- Cross tube near the centre hinge of a folding wagon's floor. It ties two side rails and carries three slats.
- Datums: the hinge axis and the wagon's middle plane.
- The rails' inner faces are 152.75 mm either side of the middle plane. The rung's centreline lies 38 mm from the hinge axis.
- The slats rest on it 6 mm above the axis, at the middle and 115 mm to each side.
- Worst load: 600 N on the middle slat, right over this piece.
- The floor folds up like a roof. Each half must rise at least 75° before this piece meets its opposite number halfway.
- Outdoors, painted with the floor; 100,000 a year.

Strength asks for a deep tube and folding asks for a shallow one. I take 12 x 12 x 1.5 mm S355. It reaches 6 mm below the hinge axis, so the halves rise to about 80° before the rungs touch. A 20 mm deep tube under the same slats would reach 14 mm below and stop them at about 67°.

The rails' own tube, 12 x 12 x 0.8 mm S235, would be too weak here. Under 600 N in the middle, free ends would give 600 x 305.5/4 over 117 mm³ = 392 MPa, far past the 235 MPa yield. Fully fixed ends would halve that to 196 MPa. Welds to thin rails lie somewhere between. To keep the rung below yield they would have to give 80% of full fixity. But the rails are thin and twist: the hinge's loose rivets hardly hold them, and the next rung is 237 mm away. They give about 30%, which leaves about 335 MPa, some 100 MPa over the limit.

So the rung gets a 1.5 mm wall and the stronger steel. With about 180 mm³, even free ends then give 45,825/180 = 255 MPa against a yield of 355 MPa; S235 would still yield there. The outside stays 12 x 12 mm, so the fold keeps its 80°. The thicker wall adds about 60 g. A load test must still settle it.

The length is 305.5 mm, the space between the rails. The tube is sawn square from stock and needs no holes, as slats and rails are welded to it.

The part in CadQuery (millimetres):

```python
"""Short rung, drawn along z from one rail's inner face, with y up.

The wagon's middle plane is at z = 152.75; the hinge axis runs along z at x = -38, y = 0.
"""

import cadquery as cq

GAP = 2
SPACER = 7
END_PLAY = 0.5  # a pivot rivet's solid shank is this much longer than its bare stack; the powder coat takes half of it
BAR = (20, 10, 0.8, 2.5)  # each box tube: width, depth, wall, corner radius
FRAME = (15, 15, 1, 1.5)
FRONT_OUT = 201  # outer face of the front legs and of the inner bars
RAIL = (12, 12, 0.8, 1.5)
RUNG = (12, 12, 1.5, 2)  # S355; with the rails' wall and steel it would yield under 600 N
FRONT_RAIL_Y = FRONT_OUT - FRAME[0] - SPACER - (RAIL[0] + END_PLAY) / 2
REAR_RAIL_Y = FRONT_OUT - BAR[1] - SPACER - (RAIL[0] + END_PLAY) / 2
CRANK = REAR_RAIL_Y - FRONT_RAIL_Y + RAIL[0] + GAP
RUNG_L = [2 * y - RAIL[0] for y in (FRONT_RAIL_Y, REAR_RAIL_Y, REAR_RAIL_Y - CRANK)]

w, h, wall, r = RUNG
length = RUNG_L[2]

bore = (
    cq.Workplane("XY")
    .rect(w - 2 * wall, h - 2 * wall)
    .extrude(length)
    .edges("|Z")
    .fillet(r - wall)
)

result = (
    cq.Workplane("XY")
    .rect(w, h)
    .extrude(length)
    .edges("|Z")
    .fillet(r)
    .cut(bore)
)
```
